- Rear shell of a toy robot's trunk. It carries four AA cells in series (14.5 × 50.5 mmwith the pip, which is up to 5.5 mm across) on sprung strip contacts.
- Datum: robot's middle (x), floor, seam plane.
- Front shell: chest 81 mm wide from 97 to 159 mm high, legs 54 mm wide down to 35; seam tongue 0.9 × 1.5 mm. Screw bosses end 15 mm ahead of the seam at x ±25.5, height 143.5, and 10 mm ahead at x ±17, height 91.5.
- Base lugs: x ±22, height 40, 16 mm behind the seam.
- Shared with the front: neck on top, 16 mm wide and 14 mm deep, 15 mm square shoulder bearings at height 136.5.
- Door: M2.5 screw at x 34.4, height 126.6.
- Switch: height 74, screws 21 mm apart.
- Trimmer access: x 32.6, height 111.
- Screws 2.6 × 8.
- Drops from 0.9 m; a reversed cell must not connect.
- 100,000 a year.

The cells decide the middle of this shell. Standing side by side at 14.8 mm pitch they need a bay 60 mm wide, with its floor 12.6 mm behind the seam.

At each plus end two cheeks leave a gap of about 6.3 mm. The 5.5 mm pip passes, but a reversed cell's flat end stops short of the contact. Others, at the minus ends, stop the cells in a drop before the springs are crushed.

Injection-moulded ABS suits the volume and the knocks. The skin is 2 mm. Neck and shoulder openings lie half in the seam, so everything draws straight and the mould needs no slides.

Screw tubes, 8.2 mm across, reach past the seam to the front's bosses. Each head sits 2 mm above the tube's end, so an 8 mm screw bites 6 mm. Shorter tubes meet the base lugs. The door's brass insert goes in from inside and is pulled against a shoulder.

The model, in build123d:

```python
"""Body back: x is across from the robot's middle, to the right seen from behind, y the height over the floor, z the depth behind the seam."""

import functools
import math
from build123d import *

WALL = 2
DRAFT = 1
FINE_DRAFT = 0.5  # ribs, bosses and bores
SHUT_OFF = 4  # sides of openings, where the halves of the mould meet
RIB = 1.2
LIP, LIP_H, LIP_PLAY = 0.9, 1.5, 0.12  # tongue and rebate along a seam
SCREW_L = 8
PILOT_D, CLEAR_D, BOSS_D = 2.05, 2.8, 5.2
WELL_D, TUBE_D = 5.4, 8.2  # the well for a screw's head, and its wall
CHEST_W, CHEST_LO, CHEST_HI = 81, 97, 159
CHEST_FRONT, CHEST_LEAN = 27, 4.3  # depth at the top edge; the face leans out toward the waist
CHEST_BACK, CHEST_FALL = 30, 6.5  # the shoulders fall toward the back
WAIST_LO, WAIST_W = 87.7, (57.2, 61.4)
WAIST_FRONT, WAIST_BACK = 22, 21
LEG_W, LEG_LO = 53.8, 35
LEG_FRONT, LEG_LEAN, LEG_BACK = 19.5, 3, 20
EDGE_RS = {0: 1.2, WALL: 0.6}  # edges of the skin, and the corners inside
SCREEN_Z, SCREEN_W, SCREEN_H = 130.8, 50.4, 38
SCREEN_BOW = 0.6, 1.1  # of the sides; of top and bottom
BEZEL_W = 1.7
BEZEL_FRONT = 32.4
SCREEN_SINK = 0.9
CHANNEL_W = 6
CHANNEL_STEP = 61.2
CHANNEL_DEEP = (1, 2)
SHOULDER_Z, SHOULDER_X, SHOULDER_BOSS_D = 136.5, 43.4, 42
NECK_W, NECK_DEEP, NECK_PLAY = 16, 7, 0.15
BODY_SCREWS = [((s * x, y), meet) for x, y, meet in ((25.5, 143.5, 15), (17, 91.5, 10)) for s in (-1, 1)]  # place, and how far the back's tube reaches into the front
LUG_X, LUG_Z, LUG_DEPTH, LUG_SEAT = 22, 40, (9, 16), 17.6  # the back is screwed to two lugs on the base, from behind
CELL_PITCH = 14.8
BAY_Z, BAY_W, BAY_H, BAY_FLOOR = 126.6, 60, 55.2, 12.6
CELL_X = [(k - 1.5) * CELL_PITCH for k in range(4)]
DOOR_T = 2
DOOR_SEAT = CHEST_BACK - 2
HOOK_W = 24
HOOK_X = 32
HOOK_T = 1.6
DOOR_SCREW_X, DOOR_SINK, DOOR_EAR_T = 34.4, 2.3, 1.8
CAPTIVE_L = 10
INSERT_D, INSERT_L, INSERT_BOSS = 3.5, 4, 6.8
DOOR_SCREW_SEAT = DOOR_SEAT - DOOR_SINK + DOOR_EAR_T
INSERT_TOP = DOOR_SCREW_SEAT - CAPTIVE_L + INSERT_L - 0.2
CONTACT_SLOT = 0.6
CONTACT_LAP = 1.2
CONTACT_LINK = 11.2
CONTACT_W = {"+": 8.6, "-": 11.6}
CHEEK = {"+": 1.7, "-": 3.3}
TAG_W = 3
MARK_W, MARK_L, MARK_DEEP, SIGN, SIGN_BAR = 9, 24, 0.3, 6, 1.2  # cells with their plus and minus, sunk in the bay's floor
CONTACT_Z = BAY_H / 2 - (CHEST_BACK - BAY_FLOOR) * math.tan(math.radians(FINE_DRAFT))  # from the bay's middle
BOARD_Z = 121
TRIMMER_AT, TRIMMER_HOLE = (32.6, -10), 3.2  # sets the sensitivity, through a hole beside the battery door
SWITCH_Z, SWITCH_DEPTH, SWITCH_HOLES, SWITCH_TRAVEL = 74, 10.8, 21, 4
SWITCH_LEVER = (4, 3, 11.5)
NOTCH_W, NOTCH_DEEP = 2.1, 4  # a pair of wires is wedged into each notch of a comb, clear of the seam and the screw tubes
BACK_COMB_X, BACK_COMB_Z, BACK_COMB_TIP = 6, 110, 4
NECK_FLANGE = 2
FLANGE_SQUARE = 15
FLANGE_PLAY = 0.15


def tan(degrees):
    return math.tan(math.radians(degrees))


def block(w, h, z0, z1, at=(0, 0), r=0, draft=DRAFT):
    """A drafted pad, rib or pocket: w x h at z0, narrowing toward z1."""
    with BuildPart() as pad:
        with BuildSketch():
            RectangleRounded(w, h, r) if r else Rectangle(w, h)
        extrude(amount=abs(z1 - z0), taper=draft)
    return Pos(*at, z0) * Rot(0 if z1 > z0 else 180, 0, 0) * pad.part


def post(d, z0, z1, at=(0, 0), draft=FINE_DRAFT):
    """A drafted boss or well: d across at its tip z1, growing toward its root z0."""
    root = Plane((at[0], at[1], z0), z_dir=(0, 0, z1 - z0))
    return Solid.make_cone(d / 2 + abs(z1 - z0) * tan(draft), d / 2, abs(z1 - z0), root) if draft else Solid.make_cylinder(d / 2, abs(z1 - z0), root)


def pilot(z0, z1, at=(0, 0)):
    """The cored hole for a tapping screw that enters at z0."""
    return post(PILOT_D - 2 * abs(z1 - z0) * tan(FINE_DRAFT), z0, z1, at)


def leaning(height, depth, degrees):
    """A face of a half shell, that comes out by so many degrees toward the floor."""
    return Plane((0, height, depth), x_dir=(1, 0, 0), z_dir=(0, tan(degrees), 1))


def off_seam(shape, z=0):
    """The edges of a half shell that don't lie in its seam."""
    return [e for e in shape.edges() if abs(e.center().Z - z) > 0.01]


def seam_face(form):
    return form.faces().sort_by(Axis.Z)[0]


CHEST_FACE = leaning(CHEST_HI, CHEST_FRONT, CHEST_LEAN)
LEG_FACE = leaning(WAIST_LO, LEG_FRONT, LEG_LEAN)
LEG_END = Plane((0, LEG_LO, 0), z_dir=(0, -1, 0))


def screen_outline(grow=0):
    a, b = SCREEN_W / 2 + grow, SCREEN_H / 2 + grow
    x, y = a - SCREEN_BOW[0], b - SCREEN_BOW[1]
    with BuildSketch() as outline:
        with BuildLine():
            for s in (1, -1):
                ThreePointArc((s * x, -s * y), (s * a, 0), (s * x, s * y))
                ThreePointArc((s * x, s * y), (0, s * b), (-s * x, s * y))
        make_face()
        fillet(outline.vertices(), max(1 + grow, 0.8))
    return outline.sketch


def chest_form(front, inset):
    size = CHEST_W - 2 * inset, CHEST_HI - CHEST_LO - 2 * inset
    middle = 0, (CHEST_LO + CHEST_HI) / 2
    with BuildPart() as chest:
        add(block(*size, 0, 40 if front else CHEST_BACK - inset, middle))
        split(bisect_by=(CHEST_FACE if front else leaning(CHEST_HI, LIP_H + 1, 90 - CHEST_FALL)).offset(-inset), keep=Keep.BOTTOM)
        if inset in EDGE_RS:
            fillet(off_seam(chest), EDGE_RS[inset])
    return chest.part


def waist_form(front, inset):
    flare = (WAIST_W[1] - WAIST_W[0]) / 2 / (CHEST_LO - WAIST_LO)
    lo, hi = WAIST_LO + inset, CHEST_LO + inset + 1.5
    half = [WAIST_W[0] / 2 - inset + flare * (y - WAIST_LO) for y in (lo, hi)]
    with BuildPart() as waist:
        with BuildSketch():
            Polygon((-half[0], lo), (half[0], lo), (half[1], hi), (-half[1], hi), align=None)
        extrude(amount=(WAIST_FRONT if front else WAIST_BACK) - inset, taper=DRAFT)
        if inset in EDGE_RS:
            fillet(off_seam(waist), 0.6)
    return waist.part


def legs_form(front, inset):
    lo, hi = LEG_LO - 4, WAIST_LO + inset + 2
    with BuildPart() as legs:
        add(block(LEG_W - 2 * inset, hi - lo, 0, 30 if front else LEG_BACK - inset, (0, (lo + hi) / 2)))
        if front:
            split(bisect_by=LEG_FACE.offset(-inset), keep=Keep.BOTTOM)
        if inset in EDGE_RS:
            fillet([e for e in off_seam(legs) if e.length > 40 and abs(e.center().X) > 1 and abs(e.tangent_at(0.5).Y) > 0.9], EDGE_RS[inset])
        split(bisect_by=LEG_END, keep=Keep.BOTTOM)
    return legs.part


def shoulder_bosses(inset):
    with BuildPart() as bosses:
        with Locations((0, SHOULDER_Z)):
            Cylinder(SHOULDER_BOSS_D / 2 - inset, 100, rotation=(0, 90, 0))
        add(block(2 * (SHOULDER_X - inset), 60, 0, 30, (0, SHOULDER_Z), draft=FINE_DRAFT), mode=Mode.INTERSECT)
    return bosses.part


@functools.cache
def body_form(front, inset=0):
    """A body half as one solid; with an inset, the room that lies so far under its skin."""
    with BuildPart() as form:
        add([chest_form(front, inset), waist_form(front, inset), legs_form(front, inset), shoulder_bosses(inset)])
        if front:
            with BuildSketch(Plane.XY.offset(CHEST_FRONT - 3)):
                with Locations((0, SCREEN_Z)):
                    add(screen_outline(BEZEL_W + 0.3 - inset))
            extrude(amount=BEZEL_FRONT - CHEST_FRONT + 3 - inset - (SCREEN_SINK if inset else 0), taper=2)
    return form.part


def seam_band(outer, inner, z0, z1):
    """The strip of the body's seam between two insets, from z0 to z1."""
    band = seam_face(body_form(True, outer)) - seam_face(body_form(True, inner))
    return [Solid.extrude(Pos(0, 0, z0) * face, (0, 0, z1 - z0)) for face in band.faces()]


def seam_openings():
    """The square holes for the neck and the shoulder flanges, half in each shell."""
    neck = block(NECK_W + 2 * (NECK_PLAY + 3 * tan(SHUT_OFF)), 16, -3, NECK_DEEP + NECK_PLAY, (0, CHEST_HI), draft=SHUT_OFF)
    half = FLANGE_SQUARE / 2 + FLANGE_PLAY
    return [neck, *[block(12, 2 * (half + (half + 3) * tan(DRAFT)), -3, half, (s * SHOULDER_X, SHOULDER_Z)) for s in (-1, 1)]]


def comb(height, root, tip, notches):
    """A rib with notches for the wires"""
    with BuildPart() as rib:
        add(block(max(notches) - min(notches) + NOTCH_W + 4, RIB + 0.2, root, tip, ((max(notches) + min(notches)) / 2, height), draft=FINE_DRAFT))
        for x in notches:
            add([block(NOTCH_W + 0.1, 6, tip, tip + NOTCH_DEEP, (x, height), draft=FINE_DRAFT), block(NOTCH_W + 1, 6, tip, tip + 1, (x, height), draft=30)], mode=Mode.SUBTRACT)
    return rib.part


def channel(face, top, deep, grow=0):
    """The channel between the legs, so deep under that face; grown, the ridge behind it."""
    lo = LEG_LO - 2
    z0, z1 = (26, 12)
    return block(CHANNEL_W + 0.2 + 2 * grow, top + grow - lo, z0, z1, (0, (top + grow + lo) / 2)).split(face.offset(-deep - grow), keep=Keep.TOP)


CONTACTS = [(-CELL_PITCH, 1, "+-"), (CELL_PITCH, 1, "+-"), (0, -1, "-+"), (CELL_X[0], -1, "-"), (CELL_X[3], -1, "+")]
BACK_FACE = Plane.XY.offset(LEG_BACK)


def door_outline(grow=0):
    with BuildSketch() as outline:
        Rectangle(BAY_W + 2 * grow, BAY_H + 2 * grow)
        with Locations((-HOOK_X / 2, 0)):
            Rectangle(HOOK_X + 2 * grow, HOOK_W + 2 * grow)
        SlotCenterPoint((DOOR_SCREW_X - 4, 0), (DOOR_SCREW_X, 0), TUBE_D + 0.3 + 2 * grow)
    return outline.sketch


def contact_legs(poles):
    return [((k - (len(poles) - 1) / 2) * CELL_PITCH, pole) for k, pole in enumerate(poles)]


def cell_mark():
    """A cell with its pip toward +y; plus and minus stand up in it."""
    with BuildSketch() as mark:
        RectangleRounded(MARK_W, MARK_L, 0.6)
        with Locations((0, MARK_L / 2)):
            Rectangle(MARK_W / 3, 3)
        with GridLocations(0, MARK_L - SIGN - 3, 1, 2):
            Rectangle(SIGN, SIGN_BAR, mode=Mode.SUBTRACT)
        with Locations((0, (MARK_L - SIGN - 3) / 2)):
            Rectangle(SIGN_BAR, SIGN, mode=Mode.SUBTRACT)
    return mark.sketch


@functools.cache
def back_recesses():
    """All that is sunk into the body's back from outside: bay, contact slots, screw wells and switch slot"""
    down = CHEST_BACK, BAY_FLOOR
    with BuildPart() as sunk:
        add(block(BAY_W, BAY_H - 2 * CHEEK["-"], *down, (0, BAY_Z), draft=FINE_DRAFT))
        for x, end, poles in CONTACTS:
            for along, pole in contact_legs(poles):
                leg = x + end * along
                add(block(CONTACT_W[pole] - 2 * CONTACT_LAP + 0.3, 4, *down, (leg, BAY_Z + end * (BAY_H / 2 - 2)), draft=FINE_DRAFT))
                add(block(CONTACT_W[pole] + 0.4, CONTACT_SLOT, *down, (leg, BAY_Z + end * (BAY_H - CONTACT_SLOT) / 2), draft=FINE_DRAFT))
                if pole == "+":
                    add(block(BAY_W - 3 * CELL_PITCH, 4, *down, (leg, BAY_Z + end * (BAY_H / 2 - CHEEK[pole] - 2)), draft=FINE_DRAFT))
            if len(poles) == 1:
                add(block(TAG_W + 0.6, 1.2, BAY_FLOOR, BAY_FLOOR - WALL, (x, BAY_Z + end * (CONTACT_Z - 0.6)), draft=FINE_DRAFT))
            else:
                add(block(CELL_PITCH, 4, CHEST_BACK, BAY_FLOOR + CONTACT_LINK - 0.2, (x, BAY_Z + end * (BAY_H / 2 - 2)), draft=FINE_DRAFT))
        with BuildSketch(Plane.XY.offset(BAY_FLOOR)):
            with Locations(*[Pos(x, BAY_Z) * Rot(0, 0, 180 * k) for k, x in enumerate(CELL_X)]):
                add(cell_mark())
        extrude(amount=-MARK_DEEP)
        add([block(RIB, 36, BAY_FLOOR, BAY_FLOOR + 3.6, (k * CELL_PITCH, BAY_Z), draft=FINE_DRAFT) for k in (-1, 0, 1)], mode=Mode.SUBTRACT)
        with BuildSketch(Plane.XY.offset(DOOR_SEAT)):
            with Locations((0, BAY_Z)):
                add(door_outline())
        extrude(amount=DOOR_T + 1)
        add(block(6, HOOK_W, DOOR_SEAT, DOOR_SEAT - HOOK_T - 1.2, (3 - HOOK_X, BAY_Z), draft=FINE_DRAFT))
        with BuildSketch(Plane.XY.offset(DOOR_SEAT - DOOR_SINK)):
            SlotCenterPoint((DOOR_SCREW_X - 2, BAY_Z), (DOOR_SCREW_X, BAY_Z), TUBE_D + 0.3)
        extrude(amount=DOOR_SINK)
        add(post(CLEAR_D, DOOR_SEAT - DOOR_SINK, INSERT_TOP, (DOOR_SCREW_X, BAY_Z)))
        for at, meet in BODY_SCREWS:
            add(post(WELL_D, BAY_FLOOR if at[1] > CHEST_LO else WAIST_BACK + 1, WALL - meet, at))
            add(post(CLEAR_D, WALL - meet, -meet, at, 0))
        for s in (-1, 1):
            add([post(WELL_D, LEG_BACK + 1, LUG_SEAT, (s * LUG_X, LUG_Z)), post(CLEAR_D, LUG_SEAT, LUG_DEPTH[1], (s * LUG_X, LUG_Z), 0)])
        add(block(SWITCH_LEVER[0] + SWITCH_TRAVEL + 1, SWITCH_LEVER[1] + 1, LEG_BACK + 1, LEG_BACK - WALL, (0, SWITCH_Z)))
        add(channel(BACK_FACE, CHANNEL_STEP, CHANNEL_DEEP[0]))
    return sunk.part


def trimmer_way():
    """For a trimming tool, along the battery box"""
    return post(TRIMMER_HOLE, 0, CHEST_BACK, (TRIMMER_AT[0], BOARD_Z + TRIMMER_AT[1]))


@functools.cache
def make_body_back():
    inside = body_form(False, WALL / 2)
    with BuildPart() as shell:
        add(body_form(False))
        add(body_form(False, WALL) - channel(BACK_FACE, CHANNEL_STEP, CHANNEL_DEEP[0], 1.7), mode=Mode.SUBTRACT)
        add(seam_band(WALL - LIP - LIP_PLAY, WALL + 0.5, 0, LIP_H + 0.2), mode=Mode.SUBTRACT)
        # the level seat of the neck's flange, battery box, screw tubes, comb and switch bosses
        add(block(NECK_W + 2 * NECK_FLANGE + 0.4, 4, 0, NECK_DEEP + NECK_FLANGE + 0.2, (0, CHEST_HI - WALL - 2)), mode=Mode.SUBTRACT)
        add(block(2 * HOOK_X, BAY_H + 2 * WALL + 1, DOOR_SEAT + 0.5, BAY_FLOOR - WALL, (0, BAY_Z + 0.5), draft=FINE_DRAFT) & inside)
        add(block(BAY_W - 1, WALL + 1, WAIST_BACK - 1, BAY_FLOOR - WALL, (0, BAY_Z - (BAY_H + WALL - 1) / 2), draft=FINE_DRAFT))
        add(block(8.6, TUBE_D + 3.4, DOOR_SEAT + 0.5, DOOR_SEAT - DOOR_SINK - 1.6, (DOOR_SCREW_X + 0.6, BAY_Z)))
        add(block(9, INSERT_BOSS, DOOR_SEAT - DOOR_SINK, INSERT_TOP - INSERT_L, (DOOR_SCREW_X + 0.6, BAY_Z), r=2.5, draft=FINE_DRAFT))
        add(post(INSERT_D, INSERT_TOP - INSERT_L, INSERT_TOP, (DOOR_SCREW_X, BAY_Z), 0), mode=Mode.SUBTRACT)  # the insert goes in from inside, and is drawn against a shoulder
        add(comb(BACK_COMB_Z, BAY_FLOOR - WALL, BACK_COMB_TIP, [-BACK_COMB_X]))
        add([post(TUBE_D, BAY_FLOOR - 1 if at[1] > CHEST_LO else LEG_BACK - 1, -meet, at) for at, meet in BODY_SCREWS])
        add([post(BOSS_D, LEG_BACK - 1, SWITCH_DEPTH, (s * SWITCH_HOLES / 2, SWITCH_Z)) for s in (-1, 1)])
        add([post(TUBE_D, LEG_BACK - 1, LUG_DEPTH[1], (s * LUG_X, LUG_Z)) for s in (-1, 1)])
        add([pilot(SWITCH_DEPTH, SWITCH_DEPTH + SCREW_L, (s * SWITCH_HOLES / 2, SWITCH_Z)) for s in (-1, 1)], mode=Mode.SUBTRACT)
        add([trimmer_way(), *seam_openings()], mode=Mode.SUBTRACT)
        add(back_recesses(), mode=Mode.SUBTRACT)
    return shell.part


result = make_body_back()
```
